Each of ten air lines in a robot tool changer crosses from robot to tool through one of these. The joint is made and broken at every tool change. Datum: the robot disc's seat, z = 0, tool side positive.

- Robot disc: a 7 mm air hole, ringed by a face O-ring, 10 × 1.5 mm, in a groove 1.1 mm deep.
- Hub, z 0 to 15: a 17 mm recess to z 3, then a 15.2 mm hole. The part goes in from behind before the hub is fixed to the robot disc, and must float sideways to find its socket.
- Tool disc: a 15 mm socket from z 15 to 27.5, with a 20° lead-in 1.5 mm long. A 6 mm duct leaves its side at z 24.3.
- Pressure -1 to 6 bar, 5 to 60 °C; flow at least that of a 4 mm bore.
- 4,000 a year.

A loose sleeve with a collar does this without any thread. I turn it from 6061 bar and anodise it. The collar, 16.7 mm across and 2.9 thick, is trapped in the hub's recess with 0.15 mm of float sideways and 0.1 along the axis, which still leaves the face ring squeezed by 20%.

The body is 14.9 mm, so the socket guides it closely. A groove 11.6 mm across holds an O-ring of 2 mm cord, squeezed by 15% in the socket. It sits at z 18.6, past the lead-in and short of the duct, whose edge is at 21.3.

The tip ends at z 24.4 and tapers to 12.4 mm over its last 2.2, to find the socket. It covers half the duct, and about 14 mm² stays open, against 12.6 for a 4 mm bore. The 7.5 mm bore leaves 2 mm of wall under the groove.

The part in FreeCAD (millimetres):

```python
"""Air nipple. z = 0 is the back of its collar, 0.1 mm to the tool side of the robot disc's seat when the collar bears on the hub; +Z points to the tool."""

import FreeCAD as App
import Part
from FreeCAD import Vector

DISC_EDGE = 0.4
HUB_T = 15
NIPPLE_D = 14.9
NIPPLE_OUT = 9.4
NIPPLE_BORE = 7.5
NIPPLE_NOSE, NIPPLE_TIP_D = 2.2, 12.4
COLLAR_D = 16.7
COLLAR_T = 2.9
COLLAR_SEAT_DEPTH = 3
NIPPLE_GROOVE_D = 11.6
NIPPLE_RING_OUT = 3.6
GROOVE_W = 2.6  # for 2 mm cord
NIPPLE_L = HUB_T + NIPPLE_OUT - (COLLAR_SEAT_DEPTH - COLLAR_T)
NIPPLE_RING_Z = NIPPLE_L - NIPPLE_OUT + NIPPLE_RING_OUT


def section(*points):
    """Half section of a round piece, as (radius, z)."""
    corners = [Vector(x, 0, z) for x, z in points]
    return Part.Face(Part.makePolygon(corners + corners[:1]))


r, low, high = NIPPLE_D / 2, NIPPLE_RING_Z - GROOVE_W / 2, NIPPLE_RING_Z + GROOVE_W / 2
nipple = section((NIPPLE_BORE / 2, 0), (COLLAR_D / 2, 0), (COLLAR_D / 2, COLLAR_T), (r, COLLAR_T), (r, low),
                 (NIPPLE_GROOVE_D / 2, low), (NIPPLE_GROOVE_D / 2, high), (r, high), (r, NIPPLE_L - NIPPLE_NOSE),
                 (NIPPLE_TIP_D / 2, NIPPLE_L), (NIPPLE_BORE / 2 + DISC_EDGE, NIPPLE_L),
                 (NIPPLE_BORE / 2, NIPPLE_L - DISC_EDGE)).revolve(Vector(0, 0, 0), Vector(0, 0, 1), 360)

result = nipple
Part.show(result)
```
